An underwater vehicle carries an 80 kg charge by one lug. Drawing this pin aft drops the charge.

Measured from the middle of the lug's slot, along the pin's level axis:
- slot 22 mm wide; the lug's eye takes a 16 mm pin;
- plain polymer bushes, 16 bore and 10 long, on both sides of the slot; behind them the bore is 18;
- an actuator rod of 10 mm diameter comes from aft; its shoulder stands at 48, with an M6 thread 9 long in front of it;
- travel 44 aft, after which the slot must be free;
- an upright safety pin of 6 mm passes through the axis at 26 aft while the release pin is shut.

It works in sea water and must slide back into the forward bush by itself. Six a year.

With 800 N in the middle of the slot and the bushes' centres 32 mm apart, the bending moment is 6.4 N·m. A 15.9 mm pin sees 16 MPa, so the lug's eye sets the diameter, not strength. Stainless 316 is chosen for sea water and a smooth running surface, and the pin is turned from bar.

It reaches 30 mm forward of the slot's middle, right through the front bush. After 44 mm of travel its tip stands 3 mm behind the slot's face, so the lug is free. The nose tapers to 12 mm over 4 mm, to find the forward bush again on the way back.

The rear end is tapped M6, 12 mm deep, for the rod. The cross hole for the safety pin is 7 mm, which allows for a small error in turning the pin on its rod. It lies outside the loaded length, and the tapping drill stops 2 mm short of it.

The model, in CadQuery:

```python
"""Release pin. z runs aft along its axis from the middle of the slot, and y is up in the vehicle."""

import math
import cadquery as cq


def tan(angle):
    return math.tan(math.radians(angle))


RELEASE_BUSH = (16, 18, 10)
RELEASE_PIN_X = (-30, 48)
RELEASE_PIN = [(0, RELEASE_PIN_X[0]), (6, RELEASE_PIN_X[0]), (7.95, RELEASE_PIN_X[0] + 4), (7.95, RELEASE_PIN_X[1] - 0.5), (7.45, RELEASE_PIN_X[1]), (0, RELEASE_PIN_X[1])]
SAFETY_X = 26

# M6 hole in the aft end: 12 of thread in a 15 deep drilling
r, core = 6 / 2, 5 / 2
thread, depth = 12, 15
end = RELEASE_PIN_X[1]
tapped_hole = (
    cq.Workplane("XZ")
    .polyline([
        (0, end),
        (r, end),
        (r, end - thread),
        (core, end - thread),
        (core, end - depth),
        (0, end - depth - core * tan(31)),
    ])
    .close()
    .revolve(360, (0, 0), (0, 1))
)

# cross hole for the safety pin
safety_hole = (
    cq.Workplane("XZ", origin=(0, 0, SAFETY_X))
    .circle(7 / 2)
    .extrude(RELEASE_BUSH[0] / 2 + 1, both=True)
)

result = (
    cq.Workplane("XZ")
    .polyline(RELEASE_PIN)
    .close()
    .revolve(360, (0, 0), (0, 1))
    .cut(tapped_hole)
    .cut(safety_hole)
)
```
